Two folding blades have to be joined to a drone's motor. This part is the lower half of the joint; a flat plate 4 mm thick closes it from above. Datum: the rotor's axis, on the motor's top face.

- Motor: a 32 mm face with four M4 threads on a 17 x 17 mm square. The shaft's head, 15.95 mm across, stands 3 mm proud and centres the part.
- Blades: pivots at x = ±34 on 6 mm bolts. Each root is 6 mm thick and 38 mm wide, its inner end rounded to a 19 mm radius about the pivot, with a 1.5 mm washer on either side. Blades fold 95° each way.
- The four M4 screws also hold the upper plate.
- Each blade pulls outward with 4.7 kN at 4,200 rpm, shared with the upper plate. Drive torque: up to 8 N m.
- 1,200 a year.

Each blade's pull is shared by two equal layers, so the bolt is held at both ends and doesn't lever. The lower layer is a 4 mm strip, 28 mm wide. Beside the 6.1 mm pivot hole it carries 2,350 N / (21.9 x 4 mm²) = 27 MPa, which is low for 6061-T6 and leaves room for fatigue.

Between the blades a block rises 9 mm, the height of root and washers, and carries the upper plate. It is 27 mm long, so its faces are 13.5 mm from the axis. The roots reach in to 34 - 19 = 15 mm and pass with 1.5 mm to spare up to a right angle. At the full 95° their straight sides come closer, but still clear the block.

A 16 mm bore fits the shaft's head closely. The part is milled from flat bar, with all holes drilled in one set-up, because an error between bore and pivots would unbalance the rotor.

The model, in FreeCAD:

```python
"""Propeller hub."""

import FreeCAD as App
import Part
from FreeCAD import Vector

M4_CLEAR = 4.5
SIDES = (-1, 1)
HUB_W = 28
HUB_T = 4
HUB_GAP = 9
HUB_BLOCK = 27
HUB_SCREWS = (17, 17)
SHAFT_HEAD = (16, 3)
PIVOT_R = 34
PIVOT_D = 6
ROOT_W = 38


def corners(pitch, x=0, y=0):
    """The four places of a rectangular hole pattern."""
    return [(x + a * pitch[0] / 2, y + s * pitch[1] / 2) for a in SIDES for s in SIDES]


def holes(places, d, z0, z1):
    return [Part.makeCylinder(d / 2, abs(z1 - z0), Vector(x, y, min(z0, z1))) for x, y in places]


def block(x, y, z):
    """A box between two values on each axis."""
    return Part.makeBox(x[1] - x[0], y[1] - y[0], z[1] - z[0], Vector(x[0], y[0], z[0]))


def span(size, middle=0):
    return middle - size / 2, middle + size / 2


PIVOTS = [(s * PIVOT_R, 0) for s in SIDES]


def hub_plan():
    r = HUB_W / 2
    a = Vector(-PIVOT_R, -r, 0)
    b = Vector(PIVOT_R, -r, 0)
    c = Vector(PIVOT_R, r, 0)
    d = Vector(-PIVOT_R, r, 0)
    return Part.Face(Part.Wire([
        Part.LineSegment(a, b).toShape(),
        Part.Arc(b, Vector(PIVOT_R + r, 0, 0), c).toShape(),
        Part.LineSegment(c, d).toShape(),
        Part.Arc(d, Vector(-PIVOT_R - r, 0, 0), a).toShape(),
    ]))


part = hub_plan().extrude(Vector(0, 0, HUB_T + HUB_GAP))
for x, _ in PIVOTS:
    part = part.cut(block(span(2 * PIVOT_R - HUB_BLOCK, x), span(2 * ROOT_W), (HUB_T, HUB_T + HUB_GAP)))
cuts = holes([(0, 0)], SHAFT_HEAD[0], 0, HUB_T + HUB_GAP)
cuts += holes(corners(HUB_SCREWS), M4_CLEAR, 0, HUB_T + HUB_GAP)
cuts += holes(PIVOTS, PIVOT_D + 0.1, 0, HUB_T)
for hole in cuts:
    part = part.cut(hole)

result = part.removeSplitter()
Part.show(result)
```
